Design the plate from which a robot track's beam hangs in front of its column. 120 are needed a year, for a dry hall.

Datum: the column's axis, at the level of the column's top.

- The column, a 300 mm square tube, ends in a 320 mm square plate with a 120 mm hole in the middle, to which this part is welded.
- The beam is 300 mm wide and runs crosswise, its middle 555 mm in front and its top level with the datum. It takes 16 M12 screws from above, in rows 430 and 680 mm in front, at 37.5, 112.5, 187.5 and 262.5 mm to each side.
- Two upright cheeks, 12 mm thick, are welded on top. Their outer faces are 150 mm from the middle, and they run from 150 mm behind to 560 mm in front. An 8 mm roof, welded between them, closes the box; it has four 24 mm holes, through which the four screws under it, in the row at 430 mm, are put in and tightened.
- A stiffening angle, 600 mm long, is welded on top between the cheeks' front ends and the front screws.
- Load: about 13 kN hanging at the beam's middle.

Because the column's top and the beam's top are level, one flat plate can lie on both. I cut it by laser from 20 mm S235, with no bends.

By itself it would be too weak. At the column's front wall, 13 kN × 405 mm on a 320 × 20 section gives about 250 MPa, past yield. With the cheeks and the roof welded on it becomes the lower flange of a box, and 20 mm is then ample.

The outline follows the load. It is 320 mm wide on the column and widens to 600 mm over the beam, so that all 16 screws find a place. The front edge lies 23 mm beyond the last row. Holes of 14 mm give the M12 screws 1 mm of play all round to line up with the beam's threads. A 120 mm hole continues the one in the column's top.

The part in build123d (millimetres):

```python
"""Hanging plate. Lies on the column and on the beam, which hangs from it."""

from build123d import *

BEAM_Y = (0, -320, -555)  # beam axis from the column's axis, for three kinds of track; this plate's is the last
HEAD_ROWS = 125  # column bolts: rows to each side of the beam's middle
HEAD_HOLES = tuple(75 * k + 37.5 for k in range(-4, 4))
COLLAR = 320
HEAD_L = 600
FLANGE_T = 20
ROW = {1: BEAM_Y[2] - HEAD_ROWS, -1: BEAM_Y[2] + HEAD_ROWS}  # front and rear bolts of the hanging robot's beam

w, h = COLLAR / 2, HEAD_L / 2
with BuildPart() as p:
    with BuildSketch():
        Polygon((-w, w), (-w, -w), (-h, -390), (-h, -703), (h, -703), (h, -390), (w, -w), (w, w), align=None)
        Circle(60, mode=Mode.SUBTRACT)
        with Locations(*[(x, y) for x in HEAD_HOLES for y in ROW.values()]):
            Circle(7, mode=Mode.SUBTRACT)
    extrude(amount=FLANGE_T)

result = p.part
```
